Design the back and top of a 900 mm wall-hung air curtain; 8,000 a year. Datum: x from mid-length, y up from the lower edge, z from the wall. Outer faces lie at z = 16 and y = 209.2; the cover laps the top from z = 133.

It hangs its 120 N on four wall hooks, x = ±85 and ±416, 30 mm wide, rising outward at 35° from y = 188 to 200. M5 bolts lock it at the same x, y = 52.

Back screws: 4.2 mm at x ±444.5, y 40 and 165; M4 at x ±35, y 100 and 140; 3.5 mm at x ±28, y 158; M3 at x −55, 9 and 55, y 70.

Top: 4.2 mm screws at x ±444.5, z 58 and 115; M16 gland at x 0, z 95; M4 earths at x ±35, z 95 and x −35, z 115; cover catches 20 × 0.8 mm at x ±130 and ±390, z 131.

Two scrolls and a motor tray join inside. Hands touch the lower edge. Indoor air, sometimes damp.

Back and top can be one sheet with a single bend between them, so I use an L section of 0.8 mm galvanised steel. It is turret punched, hemmed and bent, then powder coated after the scrolls and tray are spot welded in. The zinc protects the laps that powder can't reach.

The lower edge is hemmed toward the wall, which gives hands a round lip and keeps the fold out of the air.

The hook windows are 34 × 17 mm. That leaves 2 mm beside each hook, and a 9.5 mm lift frees the body. The window's upper edge, at y = 191.6, rests on the ramp's wall side. Even if two hooks carry everything, 60 N on 30 × 0.8 mm is only 2.5 MPa.

The lock holes are 10 × 6.5 mm slots, so an M5 bolt still enters when the body hangs up to 2.5 mm sideways. The catch slots are 22 × 3 mm, for easy hooking. Earth points and screw seats are masked from the powder.

The model, in OpenSCAD:

```openscad
// Chassis.

$fn = 96;

SIDES = [-1, 1];
CLEAR = [[2.9, 3.2], [3, 3.4], [3.5, 4], [4.2, 4.5]];  // holes for ISO 1478 tapping screws and M3; the largest also passes M4
LENGTH = 900;
HEIGHT = 210;
SHEET = 0.8;
END = LENGTH / 2;
MID = SHEET / 2;
FOLD = 1.5 * SHEET;  // bend radius in the middle of the sheet
BACK = 16;
// inner faces of the chassis
FLOOR = BACK + SHEET;
ROOF = HEIGHT - 2 * SHEET;
HEM = 9;
SKIRT = 133;
RIM = 149;
FLANGE_X = END - 5.5;
CATCH_X = [-390, -130, 130, 390];
CATCH_Z = SKIRT - 2;
CATCH_SLOT = [22, 3];
FLOOR_SCREW_Y = [40, 165];
ROOF_SCREW_Z = [58, 115];
AXIS_Y = 120;
PLATE_SHEET = 1.5;
MOUNT_X = [-416, -85, 85, 416];
HOOK_Y = 188;
HOOK_RISE = 35;
HOOK_WINDOW = [34, 17];
// the bolts are reached through the outlet, behind the vane
LOCK_Y = 52;
LOCK_SLOT = [10, 6.5];
CRADLE_SCREWS = [for (x = [-35, 35], y = [-20, 20]) [x, y]];
BOX_Y = 177;
BOX_SCREWS = [[-28, -19], [28, -19]];
TRANSFORMER_AT = [32, 70];
TRANSFORMER_HOLES = 46;
CAPACITOR_AT = [-30, 70];
CAPACITOR_HOLE = -25;
GLAND_AT = [0, 95];
GLAND_HOLE = 16.2;  // M16 x 1.5 gland
EARTH_X = 35;
EARTH_Z = 95;
BOND_Z = 115;
EARTHS = [[-EARTH_X, EARTH_Z], [EARTH_X, EARTH_Z], [-EARTH_X, BOND_Z]];  // for cord, motor and cover
DECK_SCREWS = [
    for (s = SIDES) TRANSFORMER_AT + [s * TRANSFORMER_HOLES / 2, 0],
    CAPACITOR_AT + [CAPACITOR_HOLE, 0]
];
BOX_HOLES = [for (p = BOX_SCREWS) p + [0, BOX_Y]];

// Points of an arc, both ends included.
function arc(centre, r, start, end) =
    let (n = ceil(abs(end - start) * $fn / 360))
    [for (i = [0 : n]) let (a = start + (end - start) * i / n) centre + r * [cos(a), sin(a)]];

// Cut through the floor, drawn in x and y.
module through_floor() {
    translate([0, 0, FLOOR])
        linear_extrude(4 * SHEET, center = true)
            children();
}

// Cut through the roof, drawn in x and z.
module through_roof() {
    translate([0, ROOF, 0])
        rotate([90, 0, 0])
            linear_extrude(4 * SHEET, center = true)
                children();
}

module holes(d, places) {
    for (p = places)
        translate(p)
            circle(d = d);
}

// Outline of the folded sheet, from the hem over the floor to the rim of the roof.
module chassis_section() {
    // bend radii on the faces of the sheet
    inner = FOLD - MID;
    outer = FOLD + MID;
    hem_z = BACK + MID - 2 * FOLD;
    hem_bend = [outer, BACK + MID - FOLD];
    roof_bend = [ROOF - inner, FLOOR + inner];
    polygon(concat(
        [[HEM, hem_z - MID]],
        arc(hem_bend, outer, 270, 90),
        arc(roof_bend, inner, 270, 360),
        [[ROOF, RIM], [ROOF + SHEET, RIM]],
        arc(roof_bend, outer, 360, 270),
        arc(hem_bend, inner, 90, 270),
        [[HEM, hem_z + MID]]
    ));
}

module hook_windows() {
    lintel = HOOK_Y + (SHEET + PLATE_SHEET / 2 * (1 + 1 / cos(HOOK_RISE))) / tan(HOOK_RISE) + 0.1;  // this coated edge rests on the hooks' ramps
    for (x = MOUNT_X)
        translate([x, lintel - HOOK_WINDOW[1] / 2])
            square(HOOK_WINDOW, center = true);
}

module lock_slots() {
    for (x = MOUNT_X)
        translate([x, LOCK_Y])
            hull()
                for (s = SIDES)
                    translate([s * (LOCK_SLOT[0] - LOCK_SLOT[1]) / 2, 0])
                        circle(d = LOCK_SLOT[1]);
}

module catch_slots() {
    for (x = CATCH_X)
        translate([x, CATCH_Z + FOLD - CATCH_SLOT[1] / 2])
            square(CATCH_SLOT, center = true);
}

module chassis() {
    difference() {
        rotate([90, 0, 90])
            linear_extrude(LENGTH, center = true)
                chassis_section();

        through_floor() {
            holes(lookup(4.2, CLEAR), [for (s = SIDES, y = FLOOR_SCREW_Y) [s * FLANGE_X, y]]);
            holes(lookup(4.2, CLEAR), [for (p = CRADLE_SCREWS) p + [0, AXIS_Y]]);
            holes(lookup(3.5, CLEAR), concat(DECK_SCREWS, BOX_HOLES));
            hook_windows();
            lock_slots();
        }

        through_roof() {
            holes(lookup(4.2, CLEAR), [for (s = SIDES, z = ROOF_SCREW_Z) [s * FLANGE_X, z]]);
            holes(lookup(4.2, CLEAR), EARTHS);
            holes(GLAND_HOLE, [GLAND_AT]);
            catch_slots();
        }
    }
}

chassis();
```
